The long snout of a moving dinosaur head hangs from a light frame that needs a brace along its top, in the centre plane. From the head's pitch axis, the brace joins a 20 mm cross tube 320 mm ahead and 185 up, the flat top of an 8 mm hoop 730 ahead and 169 up, and the nose of a 20 mm bent tube 1049 ahead and 45 down, all given to their middles. It carries about 50 N of skin and teeth at the nose while the head nods; the soft skin above may be pressed in by 20 mm near the hoop, and 30 heads are built a year.

Lying on top of all three members, the brace needs no fitted ends: it is laid on and welded at each crossing. With the nose tube below, it makes a long triangle. Between hoop and nose it slopes at 37°, so 50 N at the nose puts 50 / sin 37° = 83 N into it. That is under 2 MPa of direct pull in an 8 mm rod. The bends add more: the level run of 20 mm beside each weld sets the sloping part 20 × sin 37° = 12 mm off the weld, and 83 N × 12 mm = 1000 N mm bends the rod with 20 MPa. Mild steel yields at about 235 MPa. The size therefore comes from weldability, and matches the hoop that it crosses.

Over each seat the rod runs level for at least 32 mm, so it lies flat on the member below and small errors in position do no harm. Four bends of 20 mm radius join these levels, all in one plane, in a rod about 840 mm long. Just ahead of the hoop its top stands 14 mm into the skin, within the 20 allowed.

The model, in build123d:

```python
"""Crest rod, drawn flat in the XY plane: x runs toward the back of the head and y up, with the head's pitch axis at x = -1600, y = 2040."""

import math
from bisect import bisect
from collections import namedtuple
from itertools import pairwise
from build123d import *

PITCH_Y = -1600
PITCH_Z = 2040
LIGHT_TUBE = {"type": "tube", "d": 20, "wall": 3}
ARM_TUBE = {"type": "tube", "d": 28, "wall": 4}
HUB_BAR = {"type": "rect", "w": 35, "h": 35, "r": 1}
HOOP_D, HOOP_IN, HOOP_BEND = 8, 3, 20  # the middle of a hoop lies so far inside the foam's room
HOOP_ROD = {"type": "round", "d": HOOP_D}
PLATE_T = 6
BODY_HOOP_Y = {"Chest hoop": -800, "Rib hoop": -490, "Loin hoop": -150, "Hip hoop": 190, "Rump hoop": 335}


def polar(radius, angle):
    return radius * math.cos(math.radians(angle)), radius * math.sin(math.radians(angle))


SKULL_X = 65
LEVER_X = 34
NECK_HOOP_Y = -1385
RAIL_Y, RAIL_Z, RAIL_RUN, RAIL_TAPER, RAIL_BEND = -1830, 1995, 310, 5, 40
SKULL_TIE, SKULL_HOOP_Y = (-320, 185), {"Brow hoop": -1975, "Snout hoop": -2330}
JAW_TUBE_FROM = 80
JAW_REACH = 800
HUB_W = HUB_BAR["w"]
ELBOW_DROP = 235
ELBOW_BEND = 90
WRIST = 300
TAIL_HOOPS = {"First tail hoop": (0, 560, -1), "Second tail hoop": (0, 790, -1), "Third tail hoop": (1, 300, 1),
              "Fourth tail hoop": (1, 700, -1), "Fifth tail hoop": (2, 330, 1)}  # frame, distance along it, side of the stays
TRUNK_ROOM = [(-1400, 206, 1668, 1935, 2260), (-1250, 220, 1620, 1925, 2272), (-1100, 240, 1562, 1900, 2292), (-950, 280, 1522, 1890, 2365),
              (-800, 340, 1502, 1900, 2448), (-490, 414, 1478, 1935, 2540), (-150, 402, 1425, 1965, 2555), (190, 348, 1395, 2010, 2542),
              (335, 322, 1455, 2045, 2526), (650, 258, 1690, 2100, 2470), (960, 202, 1826, 2115, 2408)]
TAIL_ROOMS = ([(100, 186, 1828, 2115, 2405), (912, 125, 1915, 2110, 2295)], [(210, 125, 1915, 2110, 2295), (866, 82, 2048, 2175, 2292)],
              [(150, 82, 2048, 2175, 2292), (330, 62, 2150, 2243, 2322), (800, 14, 2362, 2377, 2392), (1060, 9, 2441, 2451, 2461)])
HEAD_ROOM = [(-2752, 46, 30, 16, 1975), (-2700, 66, 42, 22, 2030), (-2620, 78, 56, 32, 2095), (-2450, 94, 72, 48, 2175), (-2330, 110, 88, 60, 2212),
             (-2200, 138, 116, 70, 2255), (-2110, 176, 150, 80, 2290), (-1975, 230, 200, 92, 2345), (-1850, 244, 222, 95, 2385), (-1650, 244, 222, 95, 2400)]  # y, half widths at the lips, rail and roof, roof


def egg_arcs(half, low, mid, high):
    """The radii of the eight 45 degree arcs that make an egg-shaped hoop, from its bottom."""
    c = math.sqrt(0.5)
    (r0, r1), (r3, r2) = [((half * c - h * (1 - c)) / (2 * c - 1), (h * c - half * (1 - c)) / (2 * c - 1)) for h in (mid - low, high - mid)]
    return [r0, r1, r2, r3, r3, r2, r1, r0]


def between(rows, s):
    """The sizes at s, on straight lines from row to row."""
    k = min(max(bisect([r[0] for r in rows], s) - 1, 0), len(rows) - 2)
    return [u + (v - u) * (s - rows[k][0]) / (rows[k + 1][0] - rows[k][0]) for u, v in zip(rows[k][1:], rows[k + 1][1:])]


UP = Vector(0, 0, 1)
Bend = namedtuple("Bend", "section start heading moves")  # each move as (feed, angle, radius)


def profile(section):
    with BuildSketch() as sketch:
        for less, mode in [(0, Mode.ADD)] + [(section.get("wall"), Mode.SUBTRACT)] * ("wall" in section):
            if "d" in section:
                Circle(section["d"] / 2 - less, mode=mode)
            else:
                RectangleRounded(section["w"] - 2 * less, section["h"] - 2 * less, section["r"] - less, mode=mode)
    return sketch.sketch


def through(section, corners, radius=HOOP_BEND):
    """The feeds and bends of a rod that runs from corner to corner."""
    headings = [math.degrees(math.atan2(b[1] - a[1], b[0] - a[0])) for a, b in pairwise(corners)]
    turns = [0, *((b - a + 180) % 360 - 180 for a, b in pairwise(headings)), 0]
    used = [radius * math.tan(math.radians(abs(turn) / 2)) for turn in turns]
    return Bend(section, corners[0], headings[0], [(math.dist(a, b) - used[k] - used[k + 1], turns[k + 1], radius) for k, (a, b) in enumerate(pairwise(corners))])


def inside_room(rows, y):
    half, low, mid, high = between(rows, y)
    return round(half) - HOOP_IN, round(low) + HOOP_IN, round(mid), round(high) - HOOP_IN


HOOPS = {name: inside_room(TRUNK_ROOM, y) for name, y in (BODY_HOOP_Y | {"Neck hoop": NECK_HOOP_Y}).items()}
HOOPS |= {name: inside_room(TAIL_ROOMS[k], y) for name, (k, y, _) in TAIL_HOOPS.items()}
BENDS = {name: Bend(HOOP_ROD, (0, size[1] - size[2]), 0, [(0, 45 - math.degrees(1 / r) * (k == 7), r) for k, r in enumerate(egg_arcs(*size))])
         for name, size in HOOPS.items()}  # the ends stand 1 apart, for the weld


def stringer(crossings):
    """A rod that touches each hoop from inside, and runs 15 past the first and the last."""
    hoops, line = [Vector(y, v) for y, v in zip(BODY_HOOP_Y.values(), crossings)], []
    ways = [(b - a).normalized() for a, b in pairwise(hoops)]
    for hoop, before, after in zip(hoops, ways[:1] + ways, ways + ways[-1:]):
        mean = (before + after).normalized()
        line.append(hoop + mean.cross(UP) * (HOOP_D + HOOP_BEND - HOOP_BEND / mean.dot(before)))
    return through(HOOP_ROD, [(p.X, p.Y) for p in (line[0] - 15 * ways[0], *line[1:-1], line[-1] + 15 * ways[-1])])


BENDS["Back stringer"] = stringer([HOOPS[name][3] for name in BODY_HOOP_Y])
RAIL_TOP = RAIL_Z + (LIGHT_TUBE["d"] + HOOP_D) / 2  # middle of a rod that lies on the rail
RAIL_HALF = SKULL_X + PLATE_T + LIGHT_TUBE["d"] / 2
RAIL_SLANT = (RAIL_HALF - RAIL_BEND) / math.sin(math.radians(RAIL_TAPER))
RAIL_NOSE = RAIL_Y - RAIL_RUN - polar(RAIL_SLANT, RAIL_TAPER)[0] - RAIL_BEND
TIE_Y, TIE_Z = PITCH_Y + SKULL_TIE[0], PITCH_Z + SKULL_TIE[1]
JAW_HALF = LEVER_X + PLATE_T + LIGHT_TUBE["d"] / 2
JAW_LEG = JAW_REACH - JAW_TUBE_FROM - JAW_HALF


def skull_hoop(y):
    _, rail, roof, top = between(HEAD_ROOM, y)
    half = [(0.5, RAIL_TOP), (rail - HOOP_IN, RAIL_TOP), (roof - HOOP_IN, top - HOOP_IN)]
    return through(HOOP_ROD, half + [(-x, z) for x, z in half[::-1]])


def crest_rod():
    """It lies on the tie, the snout hoop and the nose of the rail."""
    y = SKULL_HOOP_Y["Snout hoop"]
    seats = [(TIE_Y, TIE_Z + RAIL_TOP - RAIL_Z), (y, between(HEAD_ROOM, y)[3] - HOOP_IN + HOOP_D), (RAIL_NOSE, RAIL_TOP)]
    return through(HOOP_ROD, [(y + s, z) for y, z in seats for s in (20, -20)])


BENDS |= {name: skull_hoop(y) for name, y in SKULL_HOOP_Y.items()}
BENDS |= {
    "Crest rod": crest_rod(),
    "Skull rail": Bend(LIGHT_TUBE, (-RAIL_HALF, 0), -90, [(RAIL_RUN, RAIL_TAPER, RAIL_BEND), (RAIL_SLANT, 180 - 2 * RAIL_TAPER, RAIL_BEND), (RAIL_SLANT, RAIL_TAPER, RAIL_BEND), (RAIL_RUN, 0, 0)]),
    "Jaw bow": Bend(LIGHT_TUBE, (-JAW_HALF, -JAW_TUBE_FROM), -90, [(JAW_LEG, 180, JAW_HALF), (JAW_LEG, 0, 0)])}
BENDS["Arm rod"] = through(ARM_TUBE, [(0, -HUB_W / 2), (0, -ELBOW_DROP), (-WRIST - 24, -ELBOW_DROP)], ELBOW_BEND)
rod = BENDS["Crest rod"]

at, heading = Vector(rod.start), rod.heading
with BuildPart() as part:
    with BuildLine() as path:
        for feed, angle, radius in rod.moves:
            at = Line(at, at + polar(feed, heading)) @ 1 if feed else at
            at = JernArc(at, polar(1, heading), radius, angle) @ 1 if angle else at
            heading += angle
    sweep(Plane(Vector(rod.start), x_dir=UP, z_dir=(*polar(1, rod.heading), 0)) * profile(rod.section), path=path.wire())

result = part.part
```
